- A post at the rear corner of a seabed crawler. It carries a satellite receiver, a sonar, a stop button and the tether's pull.
- Datum: ground level; heights are to centres.
- Foot: two clamps at 254 and 328 mm. Sonar clamp at 639 mm, stop button clamp at 1,120 mm. All have a 40 mm bore and are 24 mm high.
- Two M6 eye bolts pass through from left to right at 930 and 1,043 mm.
- Top: a plug, turned to suit and 30 mm long, held by one M5 screw from the front, 15 mm below the top. Its plate and the receiver add 36 mm of height.
- The receiver's underside must be above 1,100 mm, and everything below 1,450 mm.
- Load: 200 N on either eye, in any horizontal direction, or straight up on the lower one.
- Works to 100 m in sea water. 12 a year.

The clamps ask for 40 mm outside, and a tube gives the top plug its seat. The worst load is 200 N at 1,043 mm, which is 703 mm above the upper foot clamp's edge: 141 N m. A 3 mm wall has a section modulus of 3,003 mm³, so the stress is 47 MPa, low for 6061-T6. The tube bends by about 6 mm at the eye.

It runs from 238 mm, just below the lower clamp, to 1,258 mm. That clears the button's clamp, puts the receiver's underside at 1,264 mm and ends the whole at 1,294 mm.

The bottom stays open. The tube floods and drains, so depth puts no pressure on its wall.

Stock tube is sawn to length and drilled in a jig: 6.2 mm through both walls for each eye bolt, and 5.5 mm through the front wall for the plug's screw. Hard anodising protects it from salt.

CAD program (FreeCAD, mm):

```python
"""Mast."""

import FreeCAD as App
import Part
from FreeCAD import Vector

MAST_D = 40
MAST_WALL = 3
MAST_FROM = 238
MAST_TO = 1258
EYE_ZS = (1043, 930)
HEAD_PIN = 15
AFT = Vector(0, -1, 0)
LEFT = Vector(-1, 0, 0)
CLEARANCE = {3: 3.4, 4: 4.5, 5: 5.5, 6: 6.6, 8: 9}

MAST_HOLES = [Part.makeCylinder(6.2 / 2, 2 * MAST_D, Vector(MAST_D, 0, z), LEFT) for z in EYE_ZS]
MAST_HOLES.append(
    Part.makeCylinder(CLEARANCE[5] / 2, MAST_D, Vector(0, MAST_D, MAST_TO - HEAD_PIN), AFT)
)


def make_mast():
    # open below, so that it floods and drains
    base = Vector(0, 0, MAST_FROM)
    length = MAST_TO - MAST_FROM
    mast = Part.makeCylinder(MAST_D / 2, length, base)
    bore = Part.makeCylinder(MAST_D / 2 - MAST_WALL, length, base)
    return mast.cut(bore).cut(MAST_HOLES)


result = make_mast()
Part.show(result)
```
